Close the top of an atomiser's motor housing and hang the housing from its tube.

Heights are from the housing's top face. The housing is 56 mm outside with a 43 mm bore, and has four M3 tapped holes, 7 mm deep, evenly spaced on a 49.4 mm circle. The tube above has an M30 x 1.5 outside thread over its last 14 mm and ends 5 mm above the face. A 4.5 mm lead passes from the tube into the housing. The motor and disc must hang in line with the tube.

The load is small: under 0.85 kg at 2 g, and 0.32 N m of motor torque at most. But the part sits in spray, and liquid must not pool on it or around its screws. 800 a year.

Thread, spigot and shoulder all share one axis and must run true to each other, so the cap is turned from 6061 and then anodised, masked where needed.

A spigot 42.9 mm across enters the 43 mm bore by 2 mm and centres the housing. Above it a flange matches the housing's 56 mm. The hole for the M30 x 1.5 thread is 14 mm deep and ends on a shoulder 5 mm above the face, where the tube stops. A thread that ran right up to the shoulder couldn't be cut full to the end, and the tube would jam short of its stop. So it runs out in a groove there, 3 mm wide and 30.5 mm across; the 11 mm of thread that remain are ample for this load. This thread alone carries the spinning motor, so the tube is screwed in with thread lock and can't shake loose. The motor still comes off by its housing's four screws, with this joint left shut. The 25 mm hole through the shoulder passes the lead.

The outside slopes down from the tube and rounds over at 12 mm radius, so liquid runs off. Screw heads would not sit on that shape, so four recesses 7 mm wide are milled in, open to the outside so that they drain. Each leaves a 5 mm floor under the head, and an M3 x 10 screw then has 5 mm in the housing's thread.

The part in build123d (millimetres):

```python
"""Atomiser cap, upright; the housing's top face is at z = -227."""

from collections import namedtuple
from math import cos, hypot, radians, sin, tan
from build123d import *

WALL = 2.5
PITCH = {2.5: 0.45, 3: 0.5, 4: 0.7, 5: 0.8, 6: 1, 8: 1.25, 10: 1.5, 12: 1.75}
UP = (0, 0, 1)
DOWN = (0, 0, -1)
CUT = Mode.SUBTRACT


def polar(r, angle, centre=(0, 0)):
    return (centre[0] + r * cos(radians(angle)), centre[1] + r * sin(radians(angle)))


def pattern(r, count, start=0):
    return [polar(r, start + 360 * k / count) for k in range(count)]


def oblong(x0, x1, y0, y1, r=0):
    return [(x0, y0, r), (x1, y0, r), (x1, y1, r), (x0, y1, r)]


def outline(points, on=Plane.XY):
    """A sketch through corners (x, y) or (x, y, radius)."""
    runs = []
    for k, p in enumerate(points):
        here, r = Vector(p[:2]), p[2] if len(p) > 2 else 0
        a, b = ((Vector(points[j % len(points)][:2]) - here).normalized() for j in (k - 1, k + 1))
        half = radians(a.get_angle(b)) / 2
        runs.append([here + a * r / tan(half), here + (a + b).normalized() * (r / sin(half) - r), here + b * r / tan(half)] if r else [here])
    edges = [Edge.make_three_point_arc(*run) for run in runs if len(run) == 3]
    edges += [Edge.make_line(a[-1], b[0]) for a, b in zip(runs, runs[1:] + runs[:1]) if (a[-1] - b[0]).length > 1e-5]
    face = Face(Wire(edges))
    return on.location * (face if face.normal_at().Z > 0 else -face)


def pad(sketch, z0, z1, mode=Mode.ADD, on=Plane.XY):
    """Extrudes corners or a face from z0 to z1 of a plane."""
    face = outline(sketch) if isinstance(sketch, list) else sketch
    extrude(on.offset(z0).location * face, z1 - z0, dir=on.z_dir, mode=mode)


def spin(profile, mode=Mode.ADD, at=(0, 0, 0), along=UP):
    """Revolves corners (r, z) about an axis."""
    revolve(Plane(at, z_dir=along).location * outline(profile, Plane.XZ), Axis(at, along), mode=mode)


Drilling = namedtuple("Drilling", "at along d depth thread ream sink", defaults=(0, False, 0))


def drill(holes):
    """Cuts a table of holes; threads are plain at the major diameter."""
    tools = []
    for h in holes:
        on = Plane(h.at, z_dir=h.along)
        tools.append(Solid.make_cylinder(h.d / 2, (h.thread or h.depth) + 0.5, on.offset(-0.5)))
        if 0 < h.thread < h.depth:
            tools.append(Solid.make_cylinder((h.d - PITCH[h.d]) / 2, h.depth, on))
        if h.sink:
            tools.append(Solid.make_cone(h.sink / 2, h.d / 2, (h.sink - h.d) / 2, on))
    if tools:
        add(tools, mode=CUT)


MOUNT_FOOT = -40
POD_FLOOR_Z = MOUNT_FOOT - WALL
STALK_D = 30
STALK_Z = (POD_FLOOR_Z - 4.5, -222)
SPINNER_D = 56
SPINNER_Z = (-227, -294)
SPINNER_BORE = 43
SPINNER_CAP = (5, -208)
SPINNER_CAP_BORE = 25
SPINNER_CAP_GROOVE = (30.5, 3)  # diameter and width; the tube's thread runs out in it at the shoulder
SPINNER_SCREWS = pattern(24.7, 4, 45)
SPINNER_CAP_HOLES = [Drilling((*at, SPINNER_Z[0] + SPINNER_CAP[0]), DOWN, 3.4, SPINNER_CAP[0]) for at in SPINNER_SCREWS]
SPINNER_CAP_OUTSIDE = [(SPINNER_BORE / 2 - 0.4, SPINNER_Z[0] - 2), (SPINNER_BORE / 2 - 0.05, SPINNER_Z[0] - 1.5), (SPINNER_BORE / 2 - 0.05, SPINNER_Z[0]), (SPINNER_D / 2, SPINNER_Z[0]),
                       (SPINNER_D / 2, SPINNER_CAP[1] - 4, 12), (17.5, SPINNER_CAP[1])]
SCREW_RECESS = oblong(hypot(*SPINNER_SCREWS[0]) - 3.5, SPINNER_D / 2 + 8, -3.5, 3.5, 3.4)  # in the cap's round shoulder, for each screw

with BuildPart() as cap:
    spin([*SPINNER_CAP_OUTSIDE, (STALK_D / 2, SPINNER_CAP[1]), (STALK_D / 2, STALK_Z[1] + SPINNER_CAP_GROOVE[1]), (SPINNER_CAP_GROOVE[0] / 2, STALK_Z[1] + SPINNER_CAP_GROOVE[1]),
          (SPINNER_CAP_GROOVE[0] / 2, STALK_Z[1]), (SPINNER_CAP_BORE / 2, STALK_Z[1]), (SPINNER_CAP_BORE / 2, SPINNER_Z[0] - 2)])
    for x, y in SPINNER_SCREWS:
        pad(SCREW_RECESS, SPINNER_Z[0] + SPINNER_CAP[0], SPINNER_CAP[1], CUT, Plane((0, 0, 0), x_dir=(x, y, 0), z_dir=UP))
    drill(SPINNER_CAP_HOLES)

result = cap.part
```
